- Carries a computer and a modem inside a dry round housing of 172 mm bore.
- Datum: the housing's axis.
- Four columns with M4 studs support it, 68 mm from the axis at 0, 90, 180 and 270°. The next level stands on the same studs.
- Computer: 100 × 79 mm, 190 g, centred on (0, -14), M3 screws at x = ±45. A camera lead reaches its underside at (0, 21).
- Modem: 64 × 30 mm, 35 g, centred on (0, 45), M3 screws at x = ±27.
- Power leads up to 6 mm thick run up the housing's wall past the tray.
- Four are needed a year.

Only 225 g rests here, so a flat disc is enough, laser cut from 3 mm 5052 sheet. The thickness comes from the threads: M3 gets six turns in it, and the modules screw straight down without nuts that nobody could reach.

At 150 mm across, the disc leaves an 11 mm ring to the housing's wall, which passes the 6 mm leads without a notch. The computer's corners, 73 mm from the axis, still lie on the disc.

Two windows of 64 × 36 mm open the middle. The camera's lead comes up through one of them. They stop 13 mm short of the computer's screws, and a 10 mm bar stays between them. The columns' studs pass through 4.5 mm holes, and the column above clamps the tray.

CAD program (CadQuery, mm):

```python
"""Electronics tray. Carries the computer and the modem."""

import math
import cadquery as cq

COLUMN_R = 68
TRAY_D = 150
TRAY_T = 3
COMPUTER, MODEM = (100, 79, 30, 90, [(0, -14)]), (64, 30, 16, 54, [(0, 45)])
CLEAR = {3: 3.4, 4: 4.5, 5: 5.5, 6: 6.6, 8: 9}


def polar(r, angle, about=(0, 0)):
    return (about[0] + r * math.cos(math.radians(angle)), about[1] + r * math.sin(math.radians(angle)))


def spaced(r, count, start=0):
    return [polar(r, start + 360 * k / count) for k in range(count)]


COLUMNS = spaced(COLUMN_R, 4)


def module_screws(*modules):
    return [(x + s * pitch / 2, y) for _, _, _, pitch, places in modules for x, y in places for s in (-1, 1)]


windows = (
    cq.Workplane("XY")
    .pushPoints([(0, -28), (0, 18)])
    .rect(64, 36)
    .extrude(TRAY_T)
    .edges("|Z")
    .fillet(8)
)

result = (
    cq.Workplane("XY")
    .circle(TRAY_D / 2)
    .pushPoints(COLUMNS)
    .circle(CLEAR[4] / 2)
    .extrude(TRAY_T)
    .cut(windows)
    .faces(">Z")
    .workplane(origin=(0, 0, TRAY_T))
    .pushPoints(module_screws(COMPUTER, MODEM))
    .hole(3)
)
```
